A robot's figure needs a cover from knee to belt, around a mast. It is lowered over the mast in one piece, and the skirt below hangs from it. Heights are from the floor, in mm.
- Knee: a round band of radius about 92 from 610 up; below that it flares, to about 99 at 550, the V's rounded foot. Seen from the front its upper edge is a V, from 530 at the centre (corner radius 35) to 622 at 76 to each side. The band has a tongue that reaches 16 up inside the cover, for bonding. From 610 up the tongue's outside radius is 88.9.
- Belt: covers the top from outside. At height 880 it is 265 wide and 207 deep inside.
- A card reader fills the front above 889.
- Pads bonded inside, front and back, land on brackets at height 845.
- Ribs are bonded behind the side seams.
- Load: about 20 N of skirt, and 50 N knocks.
- 80 robots a year. Tooling must stay cheap.

Below the card reader, nothing in the interfaces tells front from back, so I make the hips symmetrical. One piece serves as the front half and, turned round, as the back half. That halves the tooling: one former for 160 vacuum-formed ABS pieces.

The section narrows with the knee band to a circle of radius 92 at 610, then grows to an oval of about 261 × 203 mm under the belt, which leaves 2 mm all round inside it. The top is cut level at 885, below the card reader and 40 mm above the brackets, so the pads have height to bond to.

A 3 mm wall is plenty for 20 N of skirt, which passes from the knee's tongue up through the skin to the pads. Each half ends 0.2 mm short of the middle plane, for a 0.4 mm seam. The V is routed after forming. There are no holes, because ribs, pads and knee band are all glued. At the sides, though, the skin widens away from the knee's round tongue: the gap is 0.6 mm at 622 and 2.5 mm at 638. A thin glue line won't bridge that, so I bond the knee band with a two-part epoxy paste that doesn't sag and fills gaps of 3 mm. Both faces are roughened first, and the halves are taped in place until the paste has set.

The part in FreeCAD (millimetres):

```python
"""Hip half. The front half; turned round, it is the back half."""

import math

import FreeCAD as App
import Part
from FreeCAD import Vector


def centred(*rows):
    """Rows (z, half width, front, back, fullness) of a body on the centre line."""
    return tuple((z, -w, w, y0, y1, n) for z, w, y0, y1, n in rows)


def circular(*rows):
    """Rows (z, radius) of a round body."""
    return centred(*((z, r, -r, r, 2) for z, r in rows))


def polar(radius, angle):
    return radius * math.cos(math.radians(angle)), radius * math.sin(math.radians(angle))


FORMED_WALL = 3
SEAM = 0.4
HIP_TOP = 885
FLARE = ((216, 251), (236, 241), (290, 212), (358, 178), (426, 144), (494, 115), (563, 96), (610, 92))
HIP = circular(*FLARE[4:]) + centred((655, 97, -95, 95, 2), (700, 106, -96, 96, 2), (768, 119, -98, 98, 2.05), (836, 128, -100, 100, 2.1), (900, 131, -102, 102, 2.1))
KNEE_UPPER = ((0, 530, 35), (76, 622, 30), (260, 622, 0))


def last_at(values, value):
    """The index of the last of the rising values that is not above the value."""
    return sum(v <= value for v in values) - 1


def row_at(rows, z):
    """The row at any height, on curves that pass through the rows and never overshoot them."""
    k = min(max(last_at([r[0] for r in rows], z), 0), len(rows) - 2)
    h = rows[k + 1][0] - rows[k][0]
    t = min(max((z - rows[k][0]) / h, 0), 1)

    def slope(j, i):
        a, b = ((rows[m + 1][i] - rows[m][i]) / (rows[m + 1][0] - rows[m][0]) for m in (max(j - 1, 0), min(j, len(rows) - 2)))
        return 2 * a * b / (a + b) if a * b > 0 else 0

    return [(1 + 2 * t) * (1 - t) ** 2 * rows[k][i] + t * (1 - t) ** 2 * h * slope(k, i) + t * t * (3 - 2 * t) * rows[k + 1][i] + t * t * (t - 1) * h * slope(k + 1, i) for i in range(1, 6)]


def inset(rows, z, wall):
    """The row of the surface that lies a wall inside the skin (outside, if negative)."""
    ring = [(row_at(rows, z + rise), run) for run, rise in (polar(wall, a) for a in range(-90, 91, 3))]
    low, high = (max, min) if wall > 0 else (min, max)
    return low(r[0] + w for r, w in ring), high(r[1] - w for r, w in ring), low(r[2] + w for r, w in ring), high(r[3] - w for r, w in ring), row_at(rows, z)[4]


def section(z, x0, x1, y0, y1, n, start):
    """A level outline; fullness n is 2 for an ellipse and more for a squarer one."""
    points = []
    for k in range(24):
        c, s = polar(1, start + 15 * k)
        size = (abs(c) ** n + abs(s) ** n) ** (1 / n)
        points.append(Vector((x0 + x1 + c / size * (x1 - x0)) / 2, (y0 + y1 + s / size * (y1 - y0)) / 2, z))
    curve = Part.BSplineCurve()
    curve.interpolate(Points=points, PeriodicFlag=True, Parameters=[float(k) for k in range(25)])
    return Part.Wire(curve.toShape())


def body(rows, wall, low, high, start=105):
    """A smooth solid lofted through the rows, at even steps along its outline."""
    fine = [(z, *inset(rows, z, wall)[:4]) for z in (low + (high - low) * k / 200 for k in range(201))]
    run = [0]
    for a, b in zip(fine, fine[1:]):
        run.append(run[-1] + math.hypot(b[0] - a[0], max(abs(v - u) for u, v in zip(a[1:], b[1:]))))
    count = min(max(round(run[-1] / 14), 6), 26)
    heights = []
    for k in range(count + 1):
        s = run[-1] * k / count
        i = min(last_at(run, s), 199)
        heights.append(low + (high - low) * (i + (s - run[i]) / (run[i + 1] - run[i])) / 200)
    return Part.makeLoft([section(z, *inset(rows, z, wall), start) for z in heights], True, False, False, 8)


def front_above(line, top):
    """The block in front of the seam, from an edge up to the top."""
    marks = [(-x, z, r) for x, z, r in reversed(line) if x] + list(line)
    outline = [(x, z) for x, z, r in marks] + [(marks[-1][0], top), (marks[0][0], top)]
    points = [Vector(x, -300, z) for x, z in outline]
    block = Part.Face(Part.makePolygon(points + points[:1])).extrude(Vector(0, 300 - SEAM / 2, 0))
    for x, z, r in marks:
        if r:
            corner = [e for e in block.Edges if all(math.hypot(v.X - x, v.Z - z) < 0.01 for v in e.Vertexes)]
            block = block.makeFillet(r, corner)
    return block


def hip_form(wall=0):
    return body(HIP, wall, HIP[0][0] + 20 - wall, HIP[-1][0] - 6 + wall)


# the knee band's tongue is bonded inside the lower edge with epoxy paste, which fills up to 2.5 at the sides
hip = hip_form().common(front_above(KNEE_UPPER, HIP_TOP))
hip = hip.cut(hip_form(FORMED_WALL))

result = hip
Part.show(result)
```
